- The suction mouth under a robot vacuum, removable to change its rubber scraper.
- Datum: robot's centre, floor z = 0, nose toward −y; mm.
- Chassis: flat underside at z = 9, with an opening 74.4 × 15.4 at y = −22. Screws, 2.9 mm, at (±78.2, −20); their seats in the chassis are at z = 11.2 in cups 9.3 across.
- Dirt bin above: inlet 70 × 11 at y = −22; 5 litres of air a second.
- Scraper: flange 4 wide and 1.1 thick, blade 1.4 thick. It runs straight at y = −11.8 to x = ±38, then 45° forward for 20 in x and y.
- Battery door: flush with the underside, rear edge at y = −44.7. It has no screws there and must be held. Two runners under it, at x = ±25, slope down to z = 7.6 just ahead of the nozzle.
- Sills up to 12 high scrape along it with up to 21 N. Nothing stiff below z = 7.
- 100,000 a year.

Only 2 mm lie between the underside and the lowest stiff point allowed, so the nozzle is a 2 mm plate of injection-moulded ABS that the chassis backs nearly all over.

A collar of 74 × 15 rises into the chassis and locates it. The mouth is 70.3 × 11.3, a little larger than the bin's inlet, so no ledge faces up to catch dirt. Air enters at 0.005 / 0.000786 = 6.4 m/s.

The scraper drops in from above. A groove 1 mm deep holds its 1.1 mm flange under the chassis. To squeeze the rubber by the odd 0.1 mm would take some 90 N; the plate, screwed only at its ends, bows down by that much at under 1 N instead, to z = 6.9, and a sill's 21 N can't press it flat. That misses the limit of z = 7: the groove must be 1.2 mm deep, which gives the flange 0.1 mm of play and leaves 0.8 mm of plate beneath it. The 4 mm flange can't pass the slot, so no glue is needed. A 1.8 mm slot lets the blade through.

The front edge reaches to y = −48.5, nearly 4 mm under the battery door, and carries it. The edge is a step 1.1 mm below the door, at z = 7.9, so the door's runners first bring a sill down to z = 7.6; a ramp of about 12° along the edge then leads it beneath the plate. The screws' seats are raised into the chassis' cups, 2.6 mm above the plate's face, so that their heads stay clear of the sill.

The part in build123d (millimetres):

```python
"""Nozzle."""

import math
from build123d import *

SIDES = (1, -1)
DRAFT = 1
WALL = 2
CLEAR = 3.3
BOSS = 6.2
FLOOR = 9  # underside
BASE = FLOOR + WALL
PACK = (134, 37, 19)
PACK_Y = -64
SUNK, SUNK_CUP, SUNK_T = 2.6, 8.8, 1.6  # cups that keep the underside's screw heads off the floor
MOUTH, MOUTH_Y = (70, 11), -22  # 5 litres a second rise through it at 6.6 m/s, which lifts grit
NOZZLE_SCREWS, NOZZLE_FRONT = [(s * 78.2, -20) for s in SIDES], PACK_Y + PACK[1] / 2 - 3
SCRAPER_Y = -11.8
SCRAPER_HALF = 38
SCRAPER_WING = 20


def lean(height, degrees):
    return height * math.tan(math.radians(degrees))


def rect(w, h, at=(0, 0), r=0, turn=0):
    with BuildSketch() as sketch:
        with Locations(at):
            RectangleRounded(w, h, r, rotation=turn) if r else Rectangle(w, h, rotation=turn)
    return sketch.sketch


def outline(points, r=0, grow=0):
    area = sum(a[0] * b[1] - a[1] * b[0] for a, b in zip(points, [*points[1:], points[0]]))
    with BuildSketch() as sketch:
        Polygon(*(points if area > 0 else points[::-1]), align=None)
        if grow:
            offset(amount=grow, kind=Kind.INTERSECTION)
        if r:
            fillet(sketch.vertices(), r)
    return sketch.sketch


def drafted(sketch, z0, z1, draft=DRAFT, r=0):
    """The sketch at z0, drawn to z1 and narrowing by the draft on its way (widening, if negative). r rounds its edge at z1."""
    way, solids = Vector(0, 0, math.copysign(1, z1 - z0)), []
    for face in sketch.faces():
        solid = Solid.extrude(Pos(0, 0, z0) * face, way * abs(z1 - z0))
        walls = [f for f in solid.faces() if abs(f.normal_at().Z) < 0.5]
        solid = solid.draft(walls, Plane((0, 0, z0), z_dir=way), draft) if draft else solid
        solids.append(solid.fillet(r, solid.faces().sort_by(Axis((0, 0, 0), way))[-1].edges()) if r else solid)
    return solids[0] if len(solids) == 1 else Part(solids)


def across(sketch, x0, x1):
    """A sketch in (y, z) drawn along x."""
    return Solid.extrude((Plane.YZ.offset(x0) * sketch).face(), (x1 - x0, 0, 0))


def pad(sketch, z0, z1, draft=DRAFT, r=0):
    add(drafted(sketch, z0, z1, draft, r))


def pocket(sketch, z0, z1, draft=DRAFT, r=0):
    add(drafted(sketch, z0, z1, draft, r), mode=Mode.SUBTRACT)


def posts(places, d, z0, z1, draft=DRAFT, mode=Mode.ADD):
    """Round posts, d across at z0 and narrowing toward z1."""
    height = abs(z1 - z0)
    with Locations(*[Plane((x, y, z0), x_dir=(1, 0, 0), z_dir=(0, 0, z1 - z0)).location for x, y in places]):
        foot = (Align.CENTER, Align.CENTER, Align.MIN)
        Cone(d / 2, d / 2 - lean(height, draft), height, align=foot, mode=mode) if draft else Cylinder(d / 2, height, align=foot, mode=mode)


def holes(places, d, z0, z1, draft=0):
    posts(places, d, z0, z1, draft, Mode.SUBTRACT)


def sunk_seats(places, face):
    posts(places, SUNK_CUP, face + WALL, face + SUNK + SUNK_T)
    holes(places, BOSS, face, face + SUNK, DRAFT)
    holes(places, CLEAR, face + SUNK, face + SUNK + SUNK_T)


def scraper_plan(width):
    """Straight behind the mouth, with two wings that reach forward and gather the dirt toward it."""
    half = [(SCRAPER_HALF, SCRAPER_Y), (SCRAPER_HALF + SCRAPER_WING, SCRAPER_Y - SCRAPER_WING)]
    with BuildSketch() as plan:
        with BuildLine() as way:
            FilletPolyline(*[(-x, y) for x, y in half[::-1]], *half, radius=8)
        SlotArc(way.wire(), width)
    return plan.sketch


under, front = FLOOR - WALL, NOZZLE_FRONT  # the front edge carries the rear of the battery door
half = [(52, front), (84, MOUTH_Y - 2), (84, MOUTH_Y + 8), (SCRAPER_HALF + 8, SCRAPER_Y + 6)]
with BuildPart() as nozzle:
    pad(outline(half + [(-x, y) for x, y in half[::-1]], 3), FLOOR, under)
    pad(rect(MOUTH[0] + 4, MOUTH[1] + 4, (0, MOUTH_Y), 5), FLOOR, BASE)
    # Nothing stiff hangs below the plate, and a ramp leads a sill under it
    add(across(outline([(front - 1, under + 1.1), (front - 1, under), (front + 4, under)]), -60, 60), mode=Mode.SUBTRACT)
    pocket(rect(MOUTH[0] + 0.3, MOUTH[1] + 0.3, (0, MOUTH_Y), 3.2), under, BASE)
    pocket(scraper_plan(4.4), FLOOR, FLOOR - 1, 0)
    pocket(scraper_plan(1.8), FLOOR - 1, under, 0)
    sunk_seats(NOZZLE_SCREWS, under)

result = nozzle.part
```
